Twelve separately wound teeth form the stator ring of an eight-pole servo motor, and this is one layer of a tooth; a tooth's stack is 40 mm long and a year's motors need about 27 million layers. Measured from the motor's axis, the ring is 55.08 mm across for a shrink fit in a 55 mm bore, a 32 mm rotor turns inside with 0.4 mm of air, neighbours meet at 15 degrees either side of the tooth's middle, and a 2 mm dowel in the bore reaches in to a radius of 26.8 mm at one tooth. The flux alternates at up to 400 Hz, each tooth takes about 16 N sideways at peak torque, and 30 turns of 0.63 mm wire must fit round it.

Eddy loss grows with thickness squared, so at 400 Hz I take 0.35 mm M270-35A, which has half the eddy loss of a 0.5 mm sheet. It comes insulated on both faces. With 27 million a year, blanking on a fast press is the only sensible process.

The tooth is 4.6 mm wide. Its flux splits two ways in the yoke, so each side needs 2.3 mm; the yoke has 2.4 mm, even behind the dowel's groove. That groove is 2.1 mm wide and 0.85 mm deep. Every sheet has it, so any tooth can sit at the dowel.

The shoe is 7.4 mm wide and leaves a slot mouth of about 1.1 mm once the ring is closed. That is no hindrance, as the tooth is wound in the open. A rib of 0.48 mm radius on one edge enters a 0.5 mm groove in the next tooth and aligns the ring.

CAD program (FreeCAD, mm):

```python
"""Stator sheet. One T-shaped lamination, with a rib on one edge, a groove in the other, and a groove in its back for the frame's dowel."""

import math
import FreeCAD as App
import Part
from FreeCAD import Vector

BODY = 60
BORE_D = 55
SHRINK_FIT = 0.08               # the stator drops into the frame at 200 C; 0.03 of the fit is left at 100 C
PIN_D = 2
STATOR_SHEET_T = 0.35
TEETH = 12
STATOR_D, STATOR_BORE = BORE_D + SHRINK_FIT, 32.8
BACK_GROOVE_W, BACK_GROOVE_DEPTH = PIN_D + 0.1, 0.85
TOOTH_W, YOKE_X, TOOTH_ROOT_R = 4.6, 24.3, 0.5
SHOE_X, SHOE_W, SHOE_ANGLE = 17.7, 7.4, 60
RIB_AT, RIB_R = 26.3, 0.5


def slope(length, angle):
    return length * math.tan(math.radians(angle))


def near(shape, points):
    """The shape's upright edges at these points, and at their mirror images in both axes."""
    return [e for e in shape.Edges
            if any(math.dist((abs(e.CenterOfMass.x), abs(e.CenterOfMass.y)), p) < 0.01 for p in points)]


HALF_TOOTH = 180 / TEETH


def tooth_blank():
    """Shoe, tooth and a twelfth of the yoke, before bore and outside are cut."""
    side, shoe, far = TOOTH_W / 2, SHOE_W / 2, BODY / 2
    shoe_x = SHOE_X - (shoe - side) / slope(1, SHOE_ANGLE)
    half = [(STATOR_BORE / 2 - 1, shoe), (shoe_x, shoe), (SHOE_X, side), (YOKE_X, side), (YOKE_X, slope(YOKE_X, HALF_TOOTH)), (far, slope(far, HALF_TOOTH))]
    points = [Vector(x, -y, 0) for x, y in half] + [Vector(x, y, 0) for x, y in half[::-1]]
    outline = Part.Face(Part.makePolygon(points + points[:1]))
    blank = outline.extrude(Vector(0, 0, STATOR_SHEET_T))
    return blank.makeFillet(TOOTH_ROOT_R, near(blank, [(SHOE_X, side), (YOKE_X, side)]))


def rib(radius, angle):
    a = math.radians(angle)
    return Part.makeCylinder(radius, STATOR_SHEET_T, Vector(RIB_AT * math.cos(a), RIB_AT * math.sin(a), 0))


sheet = tooth_blank()
sheet = sheet.common(Part.makeCylinder(STATOR_D / 2, STATOR_SHEET_T))
sheet = sheet.cut(Part.makeCylinder(STATOR_BORE / 2, STATOR_SHEET_T))
sheet = sheet.fuse(rib(RIB_R - 0.02, HALF_TOOTH)).removeSplitter()
sheet = sheet.cut(rib(RIB_R, -HALF_TOOTH))

back_groove = Part.makeBox(2 * BACK_GROOVE_DEPTH, BACK_GROOVE_W, STATOR_SHEET_T,
                           Vector(STATOR_D / 2 - BACK_GROOVE_DEPTH, -BACK_GROOVE_W / 2, 0))
upright = [e for e in back_groove.Edges if e.BoundBox.ZLength > STATOR_SHEET_T / 2]
back_groove = back_groove.makeFillet(0.25, upright)
sheet = sheet.cut(back_groove)

result = sheet.removeSplitter()
Part.show(result)
```
